Between a gearmotor and a track sprocket, this part passes on 1.86 N m at peak and carries a 96 N track pull. Distances run outward from the gearhead's mounting face. The 6 mm shaft ends at 21 mm and has a flat 2.5 mm from its centre, starting at 6.5 mm; a 12 mm boss ends at 6 mm. Two toothed discs, each 2 mm thick, have their inner faces at 15 and 41 mm, and a plain disc fills 53 to 55 mm. All three have 14.15 mm bores and are clamped by three M3 screws on a 10.5 mm radius, which come in from outside and reach in to 10 mm. At 55 mm a flanged ball bearing, 12 mm outside with a 13.6 mm flange, must run true with the shaft, because a fixed pin in it supports the outer end. The yearly need is 600.

The outer bearing only helps if it is in line with the motor's shaft; otherwise it bends the shaft at every turn. So one piece reaches from shaft to bearing, and its shaft bore, arbor and bearing seat are turned in one set-up.

It starts at 6.5 mm, just clear of the boss, with a flange 27 mm across and 8.5 mm long. The flange backs the first toothed disc, has three tapped M3 holes for the clamping screws, and takes an M4 set screw onto the shaft's flat. From there a 13.95 mm arbor runs out to 55 mm and centres all three discs with 0.2 mm of play.

The bearing is pressed into an 11.99 mm seat up to its flange. Behind it an 11 mm bore hollows the arbor to 31 mm deep, which saves about 16 g against running the 6 mm bore right through. C360 brass suits the amount of turning, drilling and tapping, and needs no plating.

The model, in FreeCAD:

```python
"""Sprocket hub.

Z points outward from the flange's inner face, which lies 6.5 mm from the gearhead's mounting face.
TRACK_Y, HUB_Y and END_DISC_Y are measured from the robot's middle, 65 mm inside that mounting face.
"""

import FreeCAD as App
import Part
from FreeCAD import Vector
from math import cos, radians, sin

SHEET = 2
TRACK_Y = 94
MF128 = (8, 12, 3.5, 9.4)
DISC_Y = 13
BOLT_R = 10.5
BOLTS = 3
HUB_Y, HUB_D = 71.5, 27  # hub with a set screw on the shaft's flat
ARBOR_D, ARBOR_BORE = 14, (11, 31)  # the hub's hollow arbor pilots all three discs and holds the end bearing true to the shaft
END_DISC_Y = 118
END_SEAT = (MF128[1] - 0.01, 3.5)
SHAFT_D = 6


def polar(length, angle, origin=(0, 0)):
    return origin[0] + length * cos(radians(angle)), origin[1] + length * sin(radians(angle))


def turned(*points):
    """Half section of a turned piece, as (diameter, z)."""
    corners = [Vector(d / 2, 0, z) for d, z in points]
    return Part.Face(Part.makePolygon(corners + corners[:1]))


def stepped(steps, bore, edge=0.3):
    """A turned sleeve from its steps (diameter, length), with a lead-in at both ends."""
    points, z = [(bore, 0), (steps[0][0] - 2 * edge, 0), (steps[0][0], edge)], 0
    for k, (d, length) in enumerate(steps):
        points += [(d, z)] * (k > 0) + [(d, z + length)]
        z += length
    points[-1:] = [(d, z - edge), (d - 2 * edge, z), (bore, z)]
    return turned(*points).revolve(Vector(0, 0, 0), Vector(0, 0, 1), 360)


DISC_YS = (TRACK_Y - DISC_Y - SHEET / 2, TRACK_Y + DISC_Y - SHEET / 2)
HUB_L = DISC_YS[0] - HUB_Y
BOLT_HOLES = [polar(BOLT_R, 60 + k * 360 / BOLTS) for k in range(BOLTS)]
HUB_END, HUB_EDGE, BORE_LEAD = END_DISC_Y + SHEET - HUB_Y, 0.3, 0.5
SPROCKET_HUB = dict(steps=[(HUB_D, HUB_L), (ARBOR_D - 0.05, HUB_END - HUB_L)], bore=SHAFT_D, edge=HUB_EDGE)

(seat, deep), (hollow, long) = END_SEAT, ARBOR_BORE
hub = stepped(**SPROCKET_HUB)
pocket = turned((0, HUB_END), (seat + 2 * HUB_EDGE, HUB_END), (seat, HUB_END - HUB_EDGE), (seat, HUB_END - deep), (hollow, HUB_END - deep),
                (hollow, HUB_END - long), (0, HUB_END - long - 0.3 * hollow))
hub = hub.cut(pocket.revolve(Vector(0, 0, 0), Vector(0, 0, 1), 360))
hub = hub.cut(Part.makeCone(SHAFT_D / 2 + BORE_LEAD, 0, SHAFT_D / 2 + BORE_LEAD))  # lead-in for the motor's shaft
for x, y in BOLT_HOLES:
    hub = hub.cut(Part.makeCylinder(3 / 2, HUB_L + 2, Vector(x, y, -1)))  # tapped M3
hub = hub.cut(Part.makeCylinder(4 / 2, HUB_D, Vector(0, 0, HUB_L / 2), Vector(1, 0, 0)))  # tapped M4 for the set screw

result = hub.removeSplitter()
Part.show(result)
```
